A cleaning robot's depth camera and two laser floor sensors look forward through holes in its white front cover. One dark window must close all three. 3,000 a year.

Positions in mm: x across from the middle, y forward of the axle, z above the floor.

- Camera hole: 156 × 80, centred at x 0, z 354. Sensor holes: 44 × 44 with 12 corners, at x ±104, z 434.
- It lies on the cover's outer face, with 0.1 for adhesive. Its superelliptic sections start at y = 225 − 0.14 z, with exponent 2 along y; forward of there the half width shrinks by 1° of draft. Level over the axle: half width, foremost y, exponent across, forward fall. 255: 316, 450, 3.4, 0°. 320: 309, 449, 3.5, 2°. 450: 287, 444, 3.6, 7°. 640: 268, 432, 3.7, 16°.
- Stay between z 283 (lidar slot) and about z 510 (colour seam).
- Pass near-infrared light; withstand splashes and knocks.
- Stand no more than 4 proud.

The window has to follow a double-curved face and survive knocks, so it is injection moulded in tinted polycarbonate. Flat sheet would not lie down on that curve.

Both faces are offsets of the cover's surface, 0.1 and 3 mm out, which gives an even 2.9 mm wall. Even thickness bends the sensors' beams least and cools evenly in the mould.

The outline is a shield, 210 mm wide at its foot and 300 at its top, from z 300 to 495. It widens upward because the two sensor holes lie higher and further out than the camera's. The narrowest land for adhesive, beside those holes, is about 7 mm, and 14 mm remain under the camera's hole. Corners of 40 mm radius leave no sharp point to lift. The rim tapers by 0.7 mm over 65 mm of depth, so that it leaves the mould.

CAD program (build123d, mm):

```python
"""Face window."""

import math
from bisect import bisect
from functools import cache
from itertools import accumulate
from build123d import *

SIDES = (1, -1)
CUT = Mode.SUBTRACT


def polar(r, degrees):
    return r * math.cos(math.radians(degrees)), r * math.sin(math.radians(degrees))


def tan(degrees):
    return math.tan(math.radians(degrees))


PANE = 2
BOND = 0.1
SEAM_RAKE = 16
SEAM_Z = 640
SPLIT_Y, SPLIT_LEAN, TAIL_DRAFT = 225, 8, 2.4  # seam of tail and front cover
BODY_ROWS = (
    (100, 315, -304, 5.2, 3.0, 446, 3.4, 0),
    (130, 316, -331, 5.9, 4.1, 447, 3.4, 0),
    (162, 317, -340, 6.3, 4.8, 448, 3.4, 0),
    (192, 317, -336, 6.1, 4.5, 449, 3.4, 0),
    (220, 317, -322, 5.3, 3.2, 450, 3.4, 0),
    (255, 316, -316, 5.1, 2.9, 450, 3.4, 0),
    (320, 309, -310, 5.1, 2.8, 449, 3.5, 2),
    (450, 287, -297, 5.6, 2.6, 444, 3.6, 7),
    (SEAM_Z, 268, -276, 6.0, 2.4, 432, 3.7, SEAM_RAKE),
    (665, 266, -274, 6.0, 2.4, 430, 3.7, SEAM_RAKE),
)


def half_points(row, side, mid=None, count=16):
    """Evenly spaced points round the front (1) or rear (-1) half of a row, from right to left."""
    z, half, rear, across, along, front, full, rake = row
    if mid is None:
        mid = (SPLIT_Y - z * tan(SPLIT_LEAN)) / (1 - tan(SPLIT_LEAN) * tan(rake))
    end, across, along = (front, full, 2) if side > 0 else (rear, across, along)
    fine = []
    for k in range(601):
        c, s = polar(1, 0.3 * k)
        rise = abs(s) ** (2 / along) if 0 < k < 600 else 0
        y = mid + (end - mid) * rise
        draft = abs(y - mid) * tan(1) + (side < 0) * TAIL_DRAFT * (1 - math.exp(-abs(y - mid) / 80))
        fine.append(((half - draft) * math.copysign(abs(c) ** (2 / across), c), y, z - y * tan(rake)))
    run, points = [0, *accumulate(math.dist(a, b) for a, b in zip(fine, fine[1:]))], []
    for k in range(1, count):
        i = bisect(run, s := run[-1] * k / count) - 1
        share = (s - run[i]) / (run[i + 1] - run[i])
        points.append(Vector(fine[i]) * (1 - share) + Vector(fine[i + 1]) * share)
    return [Vector(fine[0]), *points, Vector(fine[-1])]


def section(row, side, mid):
    """A row's outline: one half, with draft where it ends, or both."""
    edges = []
    for s in (side,) if side else SIDES:
        points = half_points(row, s, mid)
        lean, step = -tan({1: 1.2, 0: 0, -1: 2.9}[side]), (points[1] - points[0]).length
        ways = [Vector(lean, way * s, -way * s * tan(row[7])).normalized() * step for way in SIDES]
        edges.append(Edge.make_spline(points, ways, parameters=list(range(len(points))), scale=False))
    return Wire(edges + [Edge.make_line(points[-1], points[0])] * abs(side))


def even(rows, count):
    """Rows at even steps, on curves that pass through the given ones and never overshoot them."""
    steps = [math.hypot(b[0] - a[0], b[1] - a[1]) for a, b in zip(rows, rows[1:])]
    rates = [[(v - u) / h for u, v in zip(a, b)] for a, b, h in zip(rows, rows[1:], steps)]
    slopes = [rates[0], *([2 * p * q / (p + q) if p * q > 0 else 0 for p, q in zip(a, b)] for a, b in zip(rates, rates[1:])), rates[-1]]
    out = []
    for i in range(count):
        s, k = i * sum(steps) / (count - 1), 0
        while k < len(steps) - 1 and s > steps[k]:
            s, k = s - steps[k], k + 1
        t, h = s / steps[k], steps[k]
        weights = ((1 + 2 * t) * (1 - t) ** 2, t * t * (3 - 2 * t), t * (1 - t) ** 2 * h, t * t * (t - 1) * h)
        out.append([sum(w * v for w, v in zip(weights, column)) for column in zip(rows[k], rows[k + 1], slopes[k], slopes[k + 1])])
    return out


@cache
def body(rows, inset=0, side=0, mid=None, count=32):
    """A smooth solid through the rows, inset by a wall; side 1 is its front half, -1 its rear half."""
    rows, laid = even(rows, count), []
    for k, row in enumerate(rows):
        below, above, new = rows[max(k - 1, 0)], rows[min(k + 1, count - 1)], list(row)
        for i, inward in ((1, -1), (2, 1), (5, -1)):
            run = above[i] - below[i]
            rise = above[0] - below[0] - (i > 1) * run * tan(row[7])
            new[i] += inward * inset * math.hypot(run, rise) / (above[0] - below[0])
        laid.append(section(new, side, mid))
    return Solid.make_loft(laid)


def face_window_skin():
    with BuildPart() as skin:
        for y, grow in ((395, 0.7), (460, 0)):
            with BuildSketch(Plane.XZ.offset(-y)) as shield:
                Polygon((-105 - grow, 300 - grow), (105 + grow, 300 - grow), (150 + grow, 495 + grow), (-150 - grow, 495 + grow), align=None)
                fillet(shield.vertices(), 40)
        loft(ruled=True)
        add(body(BODY_ROWS, -PANE - 1, 1), mode=Mode.INTERSECT)
    return skin.part


with BuildPart() as window:
    add(face_window_skin())
    add(body(BODY_ROWS, -BOND, 1), mode=CUT)

result = window.part
```
